Close the top of a gripper body, 56 x 37 mm, against spray and against a 1 mm wire. Datum: centre of the body's top face, x along the 56.

Two jaws come up through the top, one at each end in x. Each is 11.92 mm wide, centred on y = 0, and turns about an axis at x ±22, 13 mm below the face. Toward the middle, each jaw is a round hub of 16.5 mm radius about that axis, at all angles; outward, it swings flat past the end of the body, so nothing may stand in its way there.

Two M4 cap screws at x 0, y ±14 hold the part down. A steel bar lies flush in the face under them and is struck from below, so whatever lies between it and the heads gets squeezed. Up to 2 mm thick; 1,000 a year.

A flat plate does this job, so nothing is bent. It is laser cut from 1 mm DC01, tumbled and coated with zinc flake. Steel also stands being squeezed between the bar and the screw heads.

The jaws need the ends open, so each end has a notch 12.6 mm wide, which leaves 0.34 mm beside each flank. The notch stops at x ±11.2. Its lower edge is then 10.8 mm inside the pivot and 13 above it, a distance of 16.9 mm, so the hub passes with 0.4 mm. Both gaps keep out a 1 mm wire, and they don't change as the jaw turns.

The outline otherwise follows the body, 56 x 37 mm, with 0.5 mm corners. The two holes are 4.3 mm, enough play to centre the notches round the jaws before the screws are tightened.

The model, in build123d:

```python
"""Cover."""

from build123d import *

WIDTH = 56
DEPTH = 37
COVER_T, NOTCH_X, NOTCH_W, COVER_R = 1, 11.2, 12.6, 0.5
COVER_HOLE_D = 4.3
COVER_SCREW_Y = 14
COVER_SCREWS = [(0, j * COVER_SCREW_Y) for j in (-1, 1)]


def cover_outline():
    with BuildSketch() as outline:
        Rectangle(WIDTH, DEPTH)
        with Locations((-WIDTH / 2, 0), (WIDTH / 2, 0)):
            Rectangle(WIDTH - 2 * NOTCH_X, NOTCH_W, mode=Mode.SUBTRACT)
        fillet(outline.vertices(), COVER_R)
    return outline.sketch


outline = cover_outline()
with BuildPart() as cover:
    extrude(outline, COVER_T)
    with Locations(*COVER_SCREWS):
        Hole(COVER_HOLE_D / 2)

result = cover.part
```
